- Leads air to a valve's cylinder by way of two locks and two throttles. Datum: middle of the cylinder cover's underside; +y to the rear.
- Cover: M5 threads at (±37, -34), (±37, -15); 5.5 mm air holes at (±15.5, -22). Rod glands, 28 across, stand 12 down at x = ±54.
- Inlet plate 126 below: 9.7 mm ports at (±16.5, -31), M5 screws at (0, -33), (0, -17). It moves freely with this part.
- Lock pins point to +y at (16.5, -110 high) and (-16.5, -28 high): 22 mm piston, 8 mm stem, 5 mm travel, M26 x 1 plugs. Each stem takes 950 N sideways, 5.6 kN in misuse, at y = -5.
- Throttles: M10 x 1, 8 mm plunger, set from the front, never to blow out.
- Sensor board on the right side. Front panel at y = -41; moving catch at y = -5.
- 6 bar. 60 a year.

One block replaces all the piping. I mill and drill it from 7075-T6, because a loaded lock pin presses hard on the mouth of its guide, and hard anodise it for the sliding seals.

Two upright ways run the full 126 mm. They are drilled from both ends, 6 and 5.5 mm, so that the halves meet without a lip. Each crosses one lock's 22 mm chamber and one throttle, so the air frees the lock on its way to the pistons. The inlets lie 9 mm further forward than the ways, and a 22 mm recess in the foot joins them inside its O-ring.

Each lock's chamber is 20 deep and leaves a 14 mm guide for the stem. A circlip groove in front of each throttle stops it coming out.

The block hangs by two 8 mm lugs, 84 across, set back to clear the rod glands. The sides are necked below them so that the screw heads lie flat.

CAD program (CadQuery, mm):

```python
"""Air manifold. About the middle of its lower front edge. Each air way passes through a lock's chamber and a throttle."""

import math
import cadquery as cq

UP = (0, 0, 1)
DOWN = (0, 0, -1)
LEFT = (-1, 0, 0)
BACK = (0, 1, 0)
SIDES = (-1, 1)
PITCH = {3: 0.5, 4: 0.7, 5: 0.8, 6: 1, 8: 1.25, 10: 1.5, 12: 1.75}
CORE = {3: 2.5, 4: 3.3, 5: 4.2, 6: 5, 8: 6.8, 10: 8.5}
CLEARANCE = {3: 3.4, 4: 4.5, 5: 5.5, 6: 6.6, 8: 9, 10: 11}
TAP_DEPTH = {3: 8, 4: 10, 5: 10, 8: 16}
POINT = 0.3  # a drill's point, in diameters
BREAK = 0.5
LIFT = 58
CAM_RISE = 24
STROKE = LIFT + CAM_RISE
LID_T = 14
BOTTOM_Z, BOTTOM_T = -259, 8
FLOOR_Z = BOTTOM_Z + BOTTOM_T
CROSS_Z = FLOOR_Z + 2
CROSS_T = 24
PISTON_T = 12
END_GAP = 1.5
BLOCK_H = STROKE + PISTON_T + 2 * END_GAP
ROD_COVER_T = 14
BLOCK_Z = -LID_T - BLOCK_H
ROD_COVER_Z = BLOCK_Z - ROD_COVER_T
BORE_LEAD = 1
PORT_RING = (9, 2)
RING_SEAT_H = 1.5
PORT_X = 16.5
MANIFOLD_L, MANIFOLD_Y, MANIFOLD_W, MANIFOLD_H = 64, -40, 34, ROD_COVER_Z - FLOOR_Z
LUG_SPAN = 84
LUG_W = 30
LUG_T = 8
NECK_DEPTH, NECK_H, NECK_R = 6, 9.5, 6.5
LUG_SCREWS = [(s * 37, y) for s in SIDES for y in (-34, -15)]
FOOT_SCREWS = [(0, -33), (0, -17)]
AIR_D, AIR_STEP_D = 5.5, 6  # long air ways are drilled from both ends, in two sizes, so that the halves meet without a lip
AIR_Y, FOOT_RING, FOOT_RING_Y = -22, (18, 2), -27.5
CATCH_H = 28
LOCK_Z = CROSS_Z + CATCH_H / 2
LOCKS = [(PORT_X, LOCK_Z), (-PORT_X, LOCK_Z + STROKE)]  # open end, freed by closing air; shut end, freed by opening air
LOCK_BORE = 22
LOCK_DEPTH = 20
LOCK_PIN_D = 8
LOCK_THREAD = 26
LOCK_THREAD_L = 4
THROTTLE_Z = ROD_COVER_Z - 7.5
THROTTLE_THREAD = 10
THROTTLE_TRAVEL = 3
THROTTLE_SUNK = 2
THROTTLE_TAP = 8.2
THROTTLE_L = AIR_Y - MANIFOLD_Y - THROTTLE_SUNK
CLIP_BORE = 11
CLIP_OD = 11.4
CLIP_GROOVE_W = 1.1
LOCK_PORT = (LOCK_THREAD, LOCK_THREAD_L + BREAK, LOCK_BORE, LOCK_DEPTH)  # thread, its length, sealing bore, its depth
THROTTLE_PORT = (THROTTLE_THREAD, THROTTLE_TAP, LOCK_PIN_D, THROTTLE_SUNK + THROTTLE_L + THROTTLE_TRAVEL)
RUN_OUT = 1.5  # of the taps in these ports
MAGNET_H = 3
BOARD_Y = -29
BOARD_TAP = 10
BOARD_Z = CROSS_Z + CROSS_T - MAGNET_H / 2 + STROKE / 2
BOARD_HOLES = [(-4, s * 24) for s in SIDES]


def turned(outline):
    """A solid of revolution about z from (radius, z) corners."""
    return cq.Workplane("XZ").polyline(outline).close().revolve(360, (0, 0, 0), (0, 1, 0))


def sink(places, way, outline):
    """Cutters for a round hole of (radius, depth) steps at each place."""
    tool = turned([(0, 0), *outline] + ([(0, outline[-1][1])] if outline[-1][0] else [])).val()
    return cq.Workplane().newObject([tool.moved(cq.Location(cq.Plane(origin=place, normal=way))) for place in places])


def hole_mouth(d, lead, angle=45):
    return [(d / 2 + lead, 0), (d / 2, lead / math.tan(math.radians(angle)))] if lead else [(d / 2, 0)]


def bored(places, way, d, depth, lead=0, angle=45):
    return sink(places, way, [*hole_mouth(d, lead, angle), (d / 2, depth)])


def drilled(places, way, d, depth):
    return sink(places, way, [(d / 2, 0), (d / 2, depth), (0, depth + POINT * d)])


def tapped(places, way, m, depth=None, lead=0):
    depth = depth or TAP_DEPTH[m]
    core, floor = CORE[m] / 2, depth + 2 * PITCH[m]
    return sink(places, way, [*hole_mouth(m, lead), (m / 2, depth), (core, depth), (core, floor), (0, floor + POINT * CORE[m])])


def outside(ring):
    return ring[0] + 2 * ring[1]


def manifold_blank():
    """Necked under the lugs, so that their screws' heads lie flat."""
    side, neck, under = MANIFOLD_L / 2, MANIFOLD_L / 2 - NECK_DEPTH, MANIFOLD_H - LUG_T
    half = [(side, 0), (side, under - NECK_H - NECK_DEPTH), (neck, under - NECK_H), (neck, under), (LUG_SPAN / 2, under), (LUG_SPAN / 2, MANIFOLD_H)]
    return (
        cq.Workplane("XZ")
        .polyline(half + [(-x, z) for x, z in reversed(half)])
        .close()
        .extrude(-MANIFOLD_W)
        .edges("|Y")
        .filter(lambda e: abs(abs(e.Center().x) - neck) < 0.1)
        .fillet(NECK_R)
    )


def fine_port(thread, length, d, depth):
    """Steps of a sealing bore behind a thread of pitch 1, with a lead-in for the O-ring; a wide thread leaves a shoulder round it."""
    core, floor, mouth = (thread - 1) / 2, length + RUN_OUT, d / 2 + BREAK
    return [(thread / 2, 0), (thread / 2, length), (core, length), (core, floor), *[(mouth, floor)] * (mouth < core), (d / 2, floor + BREAK), (d / 2, depth)]


# The lugs are set back from the rod glands
setback = (
    cq.Workplane("XZ", origin=(0, LUG_W, 0))
    .pushPoints([(s * MANIFOLD_L, MANIFOLD_H) for s in SIDES])
    .rect(MANIFOLD_L, 2 * (LUG_T + NECK_H))
    .extrude(-MANIFOLD_W)
)

locks = [(x, 0, z - FLOOR_Z) for x, z in LOCKS]
throttles = [(s * PORT_X, 0, THROTTLE_Z - FLOOR_Z) for s in SIDES]
lip = THROTTLE_SUNK - CLIP_GROOVE_W

result = (
    manifold_blank()
    .cut(setback)
    .cut(bored([(s * PORT_X, AIR_Y - MANIFOLD_Y, 0) for s in SIDES], UP, AIR_D, MANIFOLD_H))
    .cut(drilled([(s * PORT_X, AIR_Y - MANIFOLD_Y, 0) for s in SIDES], UP, AIR_STEP_D, MANIFOLD_H / 2))
    .cut(bored([(s * PORT_X, FOOT_RING_Y - MANIFOLD_Y, 0) for s in SIDES], UP, outside(FOOT_RING), RING_SEAT_H))
    .cut(bored([(s * PORT_X, AIR_Y - MANIFOLD_Y, MANIFOLD_H) for s in SIDES], DOWN, outside(PORT_RING), RING_SEAT_H))
    .cut(sink(locks, BACK, fine_port(*LOCK_PORT)))
    .cut(bored([(x, LOCK_DEPTH, z) for x, _, z in locks], BACK, LOCK_PIN_D, MANIFOLD_W, BORE_LEAD))
    .cut(sink(throttles, BACK, fine_port(*THROTTLE_PORT)))
    .cut(sink(throttles, BACK, [(CLIP_BORE / 2, 0), (CLIP_BORE / 2, lip), (CLIP_OD / 2, lip), (CLIP_OD / 2, THROTTLE_SUNK)]))
    .cut(bored([(x, y - MANIFOLD_Y, MANIFOLD_H) for x, y in LUG_SCREWS], DOWN, CLEARANCE[5], LUG_T))
    .cut(tapped([(x, y - MANIFOLD_Y, 0) for x, y in FOOT_SCREWS], UP, 5))
    .cut(tapped([(MANIFOLD_L / 2, BOARD_Y + u - MANIFOLD_Y, BOARD_Z + v - FLOOR_Z) for u, v in BOARD_HOLES], LEFT, 3, BOARD_TAP))
)
```
